- Purpose: holds the tubular housing of an ultrasonic converter on the moving plate of an air cylinder.
- Datum: the plate's front face and axis.
- Plate: 10 mm thick, with a central recess 18 mm wide and 1.5 mm deep. Two M6 × 20 screws come through it from behind, on a 13.5 mm radius, opposite each other at 63° from the x axis.
- A screw with a 14 mm head is put in through this part, along the axis, after it is fitted.
- Housing: 36 mm bore, its end resting on the plate. Four M5 set screws with 3.8 mm tips point inward 6.3 mm ahead of the plate, 90° apart, the first 33° from +y toward −x.
- Room: 19 mm ahead of the plate.
- Load: 603 N pulling the housing forward off the plate. Thrust bypasses this part.
- Quantity: 400 a year.

Only the forward pull on the housing passes here, about 150 N for each set screw, so 6061 is ample and keeps the moving mass down. Pilot and outside must be concentric, and I turn both in one chucking.

The pilot is 17.95 mm in diameter and 1.3 mm long, so it doesn't bottom in the recess. The body is 35.95 mm, a sliding fit in the housing. A 14.5 mm bore lets the central screw and its key through.

The M6 screws reach 10 mm past the plate, so a 13 mm cap gives them full use of their thread. The holes are tapped right through.

For the set screws I drill four dimples, 5.5 mm wide. The 3.8 mm tips bear on the drill's cone, which holds the housing by shape as well as by friction. A jig sets dimples and tapped holes at the right angle to each other.

The part in OpenSCAD (millimetres):

```openscad
// Rear cap.

$fn = 96;

m6_d = 6;
point = tan(31);  // length of a drill's point for each mm of its radius
edge = 0.3;  // broken edge
lead = 0.5;  // lead-in chamfer
m8_head_room = 14.5;
cap_pilot_d = 18;
cap_pilot_l = 1.3;
cap_screw_r = 13.5;
cap_screw_angle = 63;
cap_l = 13;
cap_play = 0.05;
dimple_d = 5.5;
dimple_r = 16.5;
clock = 33;  // angle of the first set screw, from +y toward -x
tube_bore = 36;
set_screws = 4;
set_screw_at = 6.3;
eps = 0.01;

// Half of a turned piece's section, from [diameter, z] corners.
module half_section(points) {
    polygon([for (p = points) [p[0] / 2, p[1]]]);
}

// A place on a round face, the angle counted from +y; z points out of the metal.
module radial(angle, radius, z) {
    rotate([0, 0, angle])
        translate([0, radius, z])
            rotate([-90, 0, 0])
                children();
}

// A blind hole that ends in the drill's point.
module drilled_hole(d, depth) {
    rotate_extrude()
        half_section([[0, -depth - d / 2 * point], [d, -depth], [d, eps], [0, eps]]);
}

set_screw_angles = [for (k = [0 : set_screws - 1]) k * 360 / set_screws];

cap_d = tube_bore - cap_play;
pilot_d = cap_pilot_d - cap_play;

difference() {
    rotate_extrude($fn = 192)
        half_section([
            [m8_head_room, -cap_pilot_l],
            [pilot_d - 2 * edge, -cap_pilot_l],
            [pilot_d, edge - cap_pilot_l],
            [pilot_d, 0],
            [cap_d - 2 * edge, 0],
            [cap_d, edge],
            [cap_d, cap_l - lead],
            [cap_d - 2 * lead, cap_l],
            [m8_head_room, cap_l]
        ]);

    for (a = [0, 180])
        rotate([0, 0, cap_screw_angle + a])
            translate([cap_screw_r, 0, -eps])
                cylinder(d = m6_d, h = cap_l + 2 * eps);

    for (angle = set_screw_angles)
        radial(clock + angle, tube_bore / 2, set_screw_at)
            drilled_hole(dimple_d, tube_bore / 2 - dimple_r);
}
```
